Each rubber track of a 400 kg mower runs round wheels on one beam. Sizes in mm: x rearward from the idler, z up from the ground, y from the track's middle.

- Three rollers, 124 diameter, at x = 185, 445 and 690, z = 89, on axles 101.5 long with M12 end bolts.
- Idler, 180 diameter and 20 wide, at z = 117, in a fork 101.5 wide with the same bolts; it slides, and comes out forward. A bar 50 wide reaches down to it from above, as far back as x = 120.
- The track's inner face lies at z = 27; horns 18 high run within y = ±24, also round the idler.
- Sprocket at (712, 265), tooth tips at 102 radius. From it the track descends through (772, 150).
- Two 50 square chassis tubes end at y = 55 on the inner side, at x = 255 and 590, z = 140. In line with each tube's rear wall, at x = 277 and 612, a 6 mm web from z = 100 to 166 is welded into the beam and carries the load across to its outer side.
- Load: 5.9 kN on any one wheel.
- Mud and stones. 300 a year.

A channel, open side down, holds both ends of every axle and sheds mud. It is laser-cut from 4 mm S235 and folded twice, so all the wheel holes come from one cutting and stay in line.

At 110 mm outside it leaves 102 mm between the cheeks: the bolts draw in the last 0.25 mm a side. The cheeks end at z = 52, which is 25 mm above the track. With the whole load on the idler, 230 mm ahead of the first tube's face, the full channel sees 5,900 × 230 / 26,500 = 51 MPa. The outer cheek is first held at the web, 274 mm behind the idler, and sees 2,950 × 274 / 13,250 = 61 MPa. Without the webs the 4 mm top would have to carry that cheek's load across alone, and would bend. Beside the idler's slot, the upper half of each cheek taken alone sees 2,950 × 50 / 2,000 = 74 MPa.

The idler's 13.5 mm slots are open at the front, so the wheel slides for tension and comes out whole. A 54 mm mouth in the top clears the horns by 3 mm each side, and the fork's bar by 2. A 60 mm notch at the tail lets the sprocket's teeth dip 7 mm below the top. The tail is cut on the slant, about 4 mm clear of the descending track.

The model, in CadQuery:

```python
"""Track beam."""

import cadquery as cq

CLEAR = {4: 4.5, 5: 5.5, 6: 6.6, 8: 9, 10: 11, 12: 13.5}  # clearance holes, ISO 273
TRACK_BODY = 14
TREAD_H = 13
IDLER_R = 90
ROLLER_R = 62
IDLER = (0, TREAD_H + TRACK_BODY + IDLER_R)
ROLLERS = [(x, TREAD_H + TRACK_BODY + ROLLER_R) for x in (185, 445, 690)]
BEAM_W, BEAM_T, BEAM_TOP, BEAM_LOW = 110, 4, 170, 52
BEAM_FRONT, BEAM_HEEL, BEAM_TAIL, BEAM_TAIL_TOP = -55, 720, (768, 150), 752
BEAM_SLOT_END, BEAM_MOUTH, BEAM_MOUTH_W, BEAM_NOTCH, BEAM_NOTCH_W = 50, 140, 54, 650, 60


def bar(width, top, r):
    """A bar along the whole beam, with its two upper edges rounded."""
    return (
        cq.Workplane("XY", origin=(BEAM_FRONT, 0, BEAM_LOW))
        .box(BEAM_TAIL[0] - BEAM_FRONT, width, top - BEAM_LOW, centered=(False, True, False))
        .edges("|X and >Z")
        .fillet(r)
    )


def opening(x, length, width):
    """A cutter for the top plate, centred on x, with rounded corners."""
    return (
        cq.Workplane("XY", origin=(x, 0, BEAM_TOP - BEAM_T))
        .box(length, width, BEAM_T, centered=(True, True, False))
        .edges("|Z")
        .fillet(8)
    )


half = BEAM_W / 2
side = cq.Workplane("XZ")
heel = side.polyline([(BEAM_HEEL, BEAM_LOW), (BEAM_TAIL[0], BEAM_LOW), BEAM_TAIL]).close().extrude(half, both=True)
tail = (
    side.polyline([BEAM_TAIL, (BEAM_TAIL[0], BEAM_TOP), (BEAM_TAIL_TOP, BEAM_TOP), (BEAM_TAIL_TOP, BEAM_TOP - 2 * BEAM_T)])
    .close()
    .extrude(half, both=True)
)
rollers = side.pushPoints(ROLLERS).circle(CLEAR[12] / 2).extrude(half, both=True)
slot = (
    side.center(BEAM_FRONT, IDLER[1])
    .slot2D(2 * (BEAM_SLOT_END - BEAM_FRONT) + CLEAR[12], CLEAR[12])
    .extrude(half, both=True)
)

beam = (
    bar(BEAM_W, BEAM_TOP, 2 * BEAM_T)
    .cut(bar(BEAM_W - 2 * BEAM_T, BEAM_TOP - BEAM_T, BEAM_T))
    .cut(heel)
    .cut(tail)
    .cut(rollers)
    .cut(slot)
    .cut(opening(BEAM_FRONT, 2 * (BEAM_MOUTH - BEAM_FRONT), BEAM_MOUTH_W))
    .cut(opening(BEAM_TAIL[0], 2 * (BEAM_TAIL[0] - BEAM_NOTCH), BEAM_NOTCH_W))
)

result = beam
```
